Wheel centre for a pupil-built robot of about 1 kg; 400 a year. Datum: middle of the wheel's inner face, z outward.

Requirements:
- Wheel 25 wide. A soft tyre, 96 outside, is moulded over the rim under pressure and must not creep off. Rim 86 diameter at both faces.
- Driving flange, 42 diameter, bears at z 14 from inside. It has a 45° conical recess, 11.6 at the mouth, for centring.
- Six M3 x 16 screws on a 32 circle join flange and hub, heads on the outer face at z 25.
- A central M4 x 20 screw, head 8 x 3.1, pulls the wheel onto a threaded collar that ends at z 9. The head must not stand out.
- Six spare holes of about 3 mm on a 16 circle, for add-ons.
- Loads: 45 N radial and 0.4 N m torque.

The tyre has to be moulded onto this part, so every hub must fit the same tool. That justifies injection moulding, in ABS, with 1° of draft, and 0.5° in the twelve screw and spare holes.

The inner half is left empty. It gives room for the flange, and lets a steel boss back the rim up to z 14 while the tyre is moulded. The tyre's tool must also have six steel posts that fill the pockets from outside and back the outer 9 mm: left hollow there, a rim 2 thick at 43 radius reaches ABS's 40 MPa at about 40 x 2 / 43 = 2 MPa of moulding pressure, and caves in. A 2 mm web at z 14 takes the flange, and a short cone on it centres the two. Outside the web stand six swept spokes, 2.2 thick at their edges, with open pockets between them.

A bead 3 wide and 0.6 high round the middle of the rim keys the tyre against sideways creep.

The nave is solid under the M4 head, which sits in a recess 3.1 deep, flush with the outer face. The screw then reaches z 1.9 and has 7.1 in the collar. Twelve small bosses carry the screw and spare holes up to the outer face.

The part in CadQuery (millimetres):

```python
"""Wheel hub. Origin: the middle of the inner face. The inner half is empty; six swept spokes stand on a web in the outer half."""

import math
import cadquery as cq

M3_HOLE = 3.4
M4_HOLE, M4_HEAD_H = 4.4, 3.1
WHEEL_W = 25
RIM_D, RIM_BORE, DRAFT = 86, 82, math.tan(math.radians(1))
BEAD_W, BEAD_H = 3, 0.6  # keys the tyre on the rim
WEB_Z, WEB_T, WEB_LEDGE, RIB_FOOT = 14, 2, 2.4, 0.6
SPOKES, SPOKE_T, SPOKE_SWEEP, POCKET_R = 6, 2.2, 30, 1.2
BOLT_CIRCLE, BOLT_BOSS_D, SPARE_CIRCLE, SPARE_BOSS_D, NAVE_D = 32, 6.4, 16, 5.6, 11.4
NAVE_BORE, SPIGOT_D, SPIGOT_H = 8.4, 11.4, 1


def turned(p, angle):
    c, s = math.cos(math.radians(angle)), math.sin(math.radians(angle))
    return (p[0] * c - p[1] * s, p[0] * s + p[1] * c)


def spoke_pocket(inset):
    """The room between two swept spokes and the rim."""
    step, knee = 360 / SPOKES, (BOLT_CIRCLE / 2, 0)
    reach = turned((RIM_D, 0), SPOKE_SWEEP)
    tip = (knee[0] + reach[0], knee[1] + reach[1])
    points = [(0, 0), knee, tip, turned(tip, step), turned(knee, step)]
    outline = cq.Wire.makePolygon([cq.Vector(x, y, 0) for x, y in points], close=True)
    return (
        cq.Sketch()
        .face(outline.offset2D(-SPOKE_T / 2 - inset, "intersection")[0])
        .circle(RIM_BORE / 2 - inset, mode="i")
        .circle(NAVE_D / 2 + inset, mode="s")
        .vertices(">X or >Y")
        .fillet(POCKET_R)
        .reset()
    )


def pocket_loft(*levels):
    """A ruled loft through spoke pockets, each given as (z, inset)."""
    sections = [spoke_pocket(inset).moved(cq.Location(cq.Vector(0, 0, z))) for z, inset in levels]
    return cq.Workplane("XY").placeSketch(*sections).loft(ruled=True)


def rim_line():
    """Where rim and tyre meet, as (radius, distance from the middle plane), from the bead to one face."""
    rim, half = RIM_D / 2, WHEEL_W / 2
    foot = rim + (half - BEAD_W / 2) * DRAFT
    return [(foot + BEAD_H, 0), (foot + BEAD_H - 0.1, BEAD_W / 2 - BEAD_H), (foot, BEAD_W / 2), (rim, half)]


def cone_ring(circle, r_low, r_high):
    """Cones from the web's inner face to the outer face, one per spoke."""
    cone = cq.Solid.makeCone(r_low, r_high, height, pnt=cq.Vector(0, 0, WEB_Z))
    return cq.Workplane("XY").polarArray(circle / 2, 0, 360, SPOKES).eachpoint(cone, True)


mid, web_top, height = WHEEL_W / 2, WEB_Z + WEB_T, WHEEL_W - WEB_Z
lean, line = (height - WEB_T - RIB_FOOT) * DRAFT, rim_line()

opening = pocket_loft((WHEEL_W, 0), (web_top + RIB_FOOT, lean), (web_top, lean + RIB_FOOT)).union(
    pocket_loft((web_top, WEB_LEDGE), (WEB_Z, WEB_LEDGE + 3 * WEB_T * DRAFT))
)

root = (RIM_BORE / 2 - WEB_Z * DRAFT, WEB_Z)
section = (
    cq.Sketch()
    .polygon(
        [
            (0, WEB_Z),
            root,
            (RIM_BORE / 2, 0),
            *[(r, mid - z) for r, z in line[:0:-1]],
            *[(r, mid + z) for r, z in line],
            (0, WHEEL_W),
            (0, WEB_Z),
        ]
    )
    .vertices(cq.selectors.NearestToPointSelector((root[0], root[1], 0)))
    .fillet(RIB_FOOT)
    .reset()
)
hub = cq.Workplane("XZ").placeSketch(section).revolve(360, (0, 0, 0), (0, 1, 0))

for i in range(SPOKES):
    hub = hub.cut(opening.rotate((0, 0, 0), (0, 0, 1), i * 360 / SPOKES))

for circle, boss in ((SPARE_CIRCLE, SPARE_BOSS_D), (BOLT_CIRCLE, BOLT_BOSS_D)):
    hub = hub.union(cone_ring(circle, boss / 2 + height * DRAFT, boss / 2))
spigot = cq.Solid.makeCone(SPIGOT_D / 2 - SPIGOT_H, SPIGOT_D / 2, SPIGOT_H, pnt=cq.Vector(0, 0, WEB_Z - SPIGOT_H))
hub = hub.union(cq.Workplane(obj=spigot))

# the nave is solid under the wheel screw's head
seat, bore, hole = WHEEL_W - M4_HEAD_H, NAVE_BORE / 2, M4_HOLE / 2
screw_room = (
    cq.Workplane("XZ")
    .polyline(
        [
            (0, WEB_Z - SPIGOT_H),
            (hole + 0.15, WEB_Z - SPIGOT_H),
            (hole, seat),
            (bore - 0.05, seat),
            (bore + 0.05, WHEEL_W),
            (0, WHEEL_W),
        ]
    )
    .close()
    .revolve(360, (0, 0, 0), (0, 1, 0))
)
hub = hub.cut(screw_room)

for circle, hole in ((SPARE_CIRCLE, 3), (BOLT_CIRCLE, M3_HOLE - 0.2)):
    hub = hub.cut(cone_ring(circle, hole / 2, hole / 2 + 0.1))

result = hub
```
